Please design the rear cover of a toy beetle. It should look like closed wing cases, glossy, and take a child's hand pressing with 30 N.

Datum: middle axle at the toy's centre, x forward, y left, z up, in mm. The case below has a roof at z = 13.5 behind x = 4.5 and seats at z = 9.6 ahead of it. Pegs, 1.9 across and 3 high, stand at (−15.5, 0) on the roof and (12, 0) on a seat. Screws of 1.7 come up from below at (−15.5, 8.2), to z = 16.9, and through a seat at (13.5, −8.4), to z = 14.2. Gears stick out on the right to y = −15.8, up to z = 10.7. Another turns in a slot in the roof, round (−2.7, 0), and stands up to z = 14.2.

The head laps over your front edge: its underside is at z = 16.8 from x = 15 on, and its first rib at x = 21. Wheels turn alongside: stay within y = ±20, and ±18.5 within 4 mm of x = ±21.6. Top below z = 24. 200,000 a year.

Gloss and toughness at a low price point to ABS, injection moulded in a polished cavity. The shell is a plain dome that draws straight up, 1.5 mm thick and about 38 mm wide at most, so it passes inside the wheels and over the gears. Its rim lies between z = 8.8 and 9.6.

Four bosses of 4 mm stand on the case and carry the hand's load straight down. Even if one peg boss took all 30 N, its ring of 9.3 mm² would see about 3 MPa. Two have 2.05 mm holes for the pegs and locate the shell; two have 1.35 mm pilots, into which the screws cut their own thread.

The front edge ends at x = 20.3, under the head and short of its rib. A Y-shaped groove, 0.55 mm deep with edges rounded to 0.3, draws the line between the wing cases without a second piece.

CAD program (FreeCAD, mm):

```python
"""Back shell."""

import FreeCAD as App
import Part
from FreeCAD import Vector
from math import radians, tan

DRAFT, RIB_DRAFT = 1.0, 0.6
LEAD_IN = 0.3
HIGH_ROOF = 13.5
LEFT_SCREW = (-15.5, 8.2)
RIGHT_SCREW = (13.5, -8.4)
SCREW_PILOT = 1.35
PEG_H = 3.0
PEG_HOLE = 2.05
BOSS_D = 4.0
LOW_SEAT = 9.6
SHELL_PEGS = [(-15.5, 0, HIGH_ROOF), (12.0, 0, LOW_SEAT)]
SHELL_BASE, SHELL_FRONT = 6.5, 20.3
SHELL_ROWS = [(-36.3, 0.9, 8.2, 0.5), (-35.95, 3.2, 10.9, 0.5), (-35.1, 5.9, 13.6, 0.5), (-33.4, 9.0, 16.3, 0.5),
              (-30.5, 12.2, 18.5, 0.5), (-26.5, 15.0, 20.0, 0.47), (-21.2, 17.2, 20.5, 0.4), (-15, 18.7, 20.1, 0.35),
              (-8, 19.2, 19.1, 0.3), (-2, 19.1, 18.2, 0.25), (4, 18.5, 17.5, 0.27), (10, 17.2, 17.0, 0.4),
              (16, 15.0, 16.55, 0.6), (22, 12.3, 16.3, 0.78)]
SHELL_ROOM = [(-34.9, 0.8, 8.0, 0.5), (-34.55, 2.8, 10.4, 0.5), (-33.8, 5.1, 12.7, 0.5), (-32.3, 7.9, 15.1, 0.5),
              (-29.7, 10.9, 17.1, 0.5), (-26, 13.6, 18.5, 0.47), (-21, 15.7, 19.0, 0.4), (-15, 17.2, 18.6, 0.35),
              (-8, 17.7, 17.6, 0.3), (-2, 17.6, 16.7, 0.25), (4, 17.0, 16.0, 0.27), (10, 15.6, 15.5, 0.4),
              (16, 13.4, 15.05, 0.6), (23, 10.2, 14.8, 0.8)]
SHELL_RIM = [(-38, 8.8), (-8, 9.6), (25, 8.8)]
SHELL_CORES = (18.4, 15.3)  # tops of the holes over the pegs
SHELL_SCREWS = [(LEFT_SCREW, HIGH_ROOF, 17.7), (RIGHT_SCREW, LOW_SEAT, 14.7)]  # foot of the boss, top of its hole
GROOVE_PLAN, GROOVE_DEPTH, GROOVE_R = [(-20.4, 0.2), (-19.9, 0.6), (3.9, 3.0), (8.8, 7.1), (11.1, 6.2), (4.4, 0)], 0.55, 0.3


def slope(angle):
    return tan(radians(angle))


def both_sides(half):
    """A whole plan, anticlockwise, from its left half."""
    return [(x, -y) for x, y in half] + [(x, y) for x, y in half[::-1] if y]


def polygon(points):
    return Part.Face(Part.makePolygon(points + points[:1]))


def boss(at, d, tip, root, draft=RIB_DRAFT):
    """A round boss or core pin, d across at its tip and drafted toward its root."""
    way = 1 if root > tip else -1
    height = abs(root - tip)
    return Part.makeCone(d / 2, d / 2 + height * slope(draft), height, Vector(at[0], at[1], tip), Vector(0, 0, way))


def bore(at, d, mouth, end, lead_in=LEAD_IN):
    """A straight hole up along Z with a lead-in at its mouth."""
    side = [(0, mouth), (d / 2 + lead_in * 0.6, mouth), (d / 2, mouth + lead_in), (d / 2, end), (0, end)]
    solid = polygon([Vector(r, 0, z) for r, z in side]).revolve(Vector(0, 0, 0), Vector(0, 0, 1), 360)
    return solid.translated(Vector(at[0], at[1], 0))


def arch(x, half, foot, top, full):
    """Poles of a smooth arch across X, from left to right: fullness 0 is an ellipse, 1 has a flat top."""
    rise, reach = 0.63 + 0.44 * full, 0.52 + 0.48 * full
    left = [(1, 0), (1, rise), (reach, 1.6 - rise / 2)]
    return [Vector(x, half * u, foot + (top - foot) * v) for u, v in left + [(-u, v) for u, v in left[::-1]]]


def dome(rows):
    sections = []
    for x, half, top, full in rows:
        poles = arch(x, half, SHELL_BASE, top, full)
        curve = Part.BezierCurve()
        curve.setPoles(poles)
        sections.append(Part.Wire([curve.toShape(), Part.makeLine(poles[-1], poles[0])]))
    return Part.makeLoft(sections, True, False, False, 8)


def shell_skin():
    """The back's outside, with its round-edged Y-shaped groove and its front edge."""
    outside = dome(SHELL_ROWS)
    groove = polygon([Vector(x, y, HIGH_ROOF) for x, y in both_sides(GROOVE_PLAN)]).extrude(Vector(0, 0, 10))
    groove = groove.cut(outside.translated(Vector(0, 0, -GROOVE_DEPTH)))
    front = Part.makeBox(10, 60, 30, Vector(SHELL_FRONT, -30, SHELL_BASE - 5))
    front.rotate(Vector(SHELL_FRONT, 0, SHELL_BASE), Vector(0, 1, 0), -2 * DRAFT)
    skin = outside.cut(front).cut(groove)
    top = max(skin.Faces, key=lambda f: f.Area)
    outline = [w for w in top.Wires if not w.isSame(top.OuterWire)][0]
    return skin.makeFillet(GROOVE_R, outline.Edges)


def below_rim():
    start, middle, end = [Vector(x, -30, z) for x, z in SHELL_RIM]
    rim = Part.Arc(start, middle, end).toShape()
    rest = Part.makePolygon([end, Vector(end.x, -30, 0), Vector(start.x, -30, 0), start])
    return Part.Face(Part.Wire([rim] + rest.Edges)).extrude(Vector(0, 60, 0))


def shell_room():
    """The hollow under the back, round the bosses for the case's two pegs and for two screws."""
    bosses, holes = [], []
    for x, y, z in SHELL_PEGS:
        bosses.append(boss((x, y), BOSS_D, z, 22))
    for at, foot, top in SHELL_SCREWS:
        bosses.append(boss(at, BOSS_D, foot, 22))
        holes.append(bore(at, SCREW_PILOT, foot, top))
    for (x, y, z), top in zip(SHELL_PEGS, SHELL_CORES):
        holes.append(bore((x, y), PEG_HOLE, z, z + PEG_H + 0.5))
        holes.append(boss((x, y), PEG_HOLE - 0.2, top, z + PEG_H))
    room = dome(SHELL_ROOM)
    for solid in bosses:
        room = room.cut(solid)
    for solid in holes:
        room = room.fuse(solid)
    return room


result = shell_skin().cut(shell_room()).cut(below_rim())
Part.show(result)
```
